This panel closes the top of an indoor vending machine.
- It lies on a welded tube frame that measures 1,217.6 mm across and 906.8 mm front to back, and is welded to the frame's front and rear members.
- The side and back panels stand against the frame and rise 1.2 mm above it; the roof must not stand higher than they do.
- It carries only its own weight. Nothing is stored on it.
- 300 a year.

Nothing loads this panel, so its neighbours' edges set the thickness: 1.21 mm sheet ends level with the side and back panels. Folded edges would have to stand above those panels or foul the frame below, so the sheet stays flat and is only laser-cut.

It measures 1,216.6 x 905.8 mm, which leaves 0.5 mm to the frame's outline on every side. That keeps its edges clear of the panels, which are set against the frame afterwards. DC01 welds easily and takes powder coat. The sheet weighs 10.5 kg and gives under a hand in the middle, which is accepted as nobody may load it.

The model, in build123d:

```python
"""Roof."""

from build123d import *

T12 = 1.21
WIDTH = 1220
DEPTH = 980
FRAME_FRONT, FRAME_BACK = 72, DEPTH - T12
FRAME_SIDE = WIDTH / 2 - T12


def panel(xs, ys, r=0, z=0):
    """A rectangle with rounded corners, as a sketch at height z."""
    with BuildSketch(Plane.XY.offset(z)) as sketch:
        with Locations((sum(xs) / 2, sum(ys) / 2)):
            RectangleRounded(xs[1] - xs[0], ys[1] - ys[0], r) if r else Rectangle(xs[1] - xs[0], ys[1] - ys[0])
    return sketch.sketch


def pad(w, h, r=0, z=0, x=0, y=0):
    return panel((x - w / 2, x + w / 2), (y - h / 2, y + h / 2), r, z)


with BuildPart() as roof:
    extrude(pad(2 * FRAME_SIDE - 1, FRAME_BACK - FRAME_FRONT - 1), T12)

result = roof.part
```
